The last reduction before a helicopter's rotor: this wheel takes the drive from a steel pinion and passes it to a steel hub.
- Pinion: 17 teeth, module 1.5, 20 degrees, 58.5 mm from the wheel's axis, from z = 0 to 31; 5,200 rpm in, about 1,450 out.
- Torque 26 N m rated, 30 N m peak.
- Hub, with its lower face at z = 0: 42 mm seat, and a 62 mm flange whose top at z = 11 has six M4 threads on radius 26.5.
- A pulley turns just below z = −1, and a fixed block lies at z = 34.
- No oil or housing, dust about, and up to 50 K of warming.
- May be a wear part, if it unscrews from the hub.
- 100 a year, without mould costs.

Running dry against steel points to acetal. The centre distance fixes 2 × 58.5 / 1.5 − 17 = 61 teeth, which gives the wanted speed.

The teeth are 30 mm wide, nearly the whole pinion. The rated tooth force is 26 / 0.0458 = 568 N, and 568 / (30 × 1.5 × 0.42) = 30 MPa at the root of a full tooth. Thinned by 0.3 mm, as below, the teeth measure 3.04 mm at the root instead of 3.33, which makes it 30 × (3.33 / 3.04)² = 36 MPa, and 42 MPa at the 30 N m peak. That is high for acetal, and it is why the wheel must be easy to replace. A tired tooth can break before it looks worn, so the wheel is changed by hours, which a warm run at full torque must set before it flies.

Acetal swells as it warms, so the teeth are cut 0.3 mm thinner than nominal to keep the mesh free.

Only the rim needs the full width. Recesses of 76 mm, 11 mm deep in each face, leave an 8 mm web and about 6 mm of rim under the teeth. The lower recess swallows the hub's flange, and the upper one the screw heads. The web centres on the 42 mm seat and has six 4.5 mm holes. At this volume I turn the blank and hob the teeth instead of moulding them.

The part in FreeCAD (millimetres):

```python
"""Main gear."""

import math
import FreeCAD as App
import Part
from FreeCAD import Vector

CLEAR = {3: 3.4, 4: 4.5, 5: 5.5, 6: 6.6}  # ISO 273 medium
MODULE = 1.5
GEAR_TEETH = 61
GEAR_BACKLASH = 0.3
GEAR_W = 30
GEAR_WEB = 8
GEAR_RECESS = 76
GEAR_BORE = 42
GEAR_SCREW_R = 26.5


def polar(r, angle):
    return Vector(r * math.cos(math.radians(angle)), r * math.sin(math.radians(angle)), 0)


def spline(points):
    curve = Part.BSplineCurve()
    curve.interpolate(points)
    return curve.toShape()


def gear_outline(teeth, backlash):
    """Involute teeth, 20 degrees, with a tooth on +x."""
    pitch_r = MODULE * teeth / 2
    base, tip, root = pitch_r * math.cos(math.radians(20)), pitch_r + MODULE, pitch_r - 1.25 * MODULE
    involute = lambda r: math.tan(math.acos(base / r)) - math.acos(base / r)
    half = lambda r: math.degrees((math.pi * MODULE / 2 - backlash) / (2 * pitch_r) + involute(pitch_r) - involute(max(r, base)))
    radii = [max(base, root) + (tip - max(base, root)) * f for f in (0, 0.15, 0.45, 1)]
    edges = []
    for k in range(teeth):
        a, b = 360 * k / teeth, 360 * (k + 1) / teeth
        rising, falling = [polar(r, a - half(r)) for r in radii], [polar(r, a + half(r)) for r in radii[::-1]]
        edges += [spline(rising), Part.LineSegment(rising[-1], falling[0]).toShape(), spline(falling)]
        gap = [falling[-1], polar(root, a + half(root)), polar(root, b - half(root)), polar(radii[0], b - half(root))]
        edges += [Part.LineSegment(p, q).toShape() for p, q in zip(gap, gap[1:]) if p.distanceToPoint(q) > 1e-6]
    return Part.Face(Part.Wire(edges))


GEAR_SCREWS = [polar(GEAR_SCREW_R, a) for a in range(0, 360, 60)]
GEAR_RIM = (GEAR_W - GEAR_WEB) / 2

gear = gear_outline(GEAR_TEETH, GEAR_BACKLASH).extrude(Vector(0, 0, GEAR_W))
gear = gear.cut(Part.makeCylinder(GEAR_RECESS / 2, GEAR_RIM))
gear = gear.cut(Part.makeCylinder(GEAR_RECESS / 2, GEAR_RIM, Vector(0, 0, GEAR_W - GEAR_RIM)))
gear = gear.cut(Part.makeCylinder(GEAR_BORE / 2, GEAR_W))
for p in GEAR_SCREWS:
    gear = gear.cut(Part.makeCylinder(CLEAR[4] / 2, GEAR_W, p))

result = gear
Part.show(result)
```
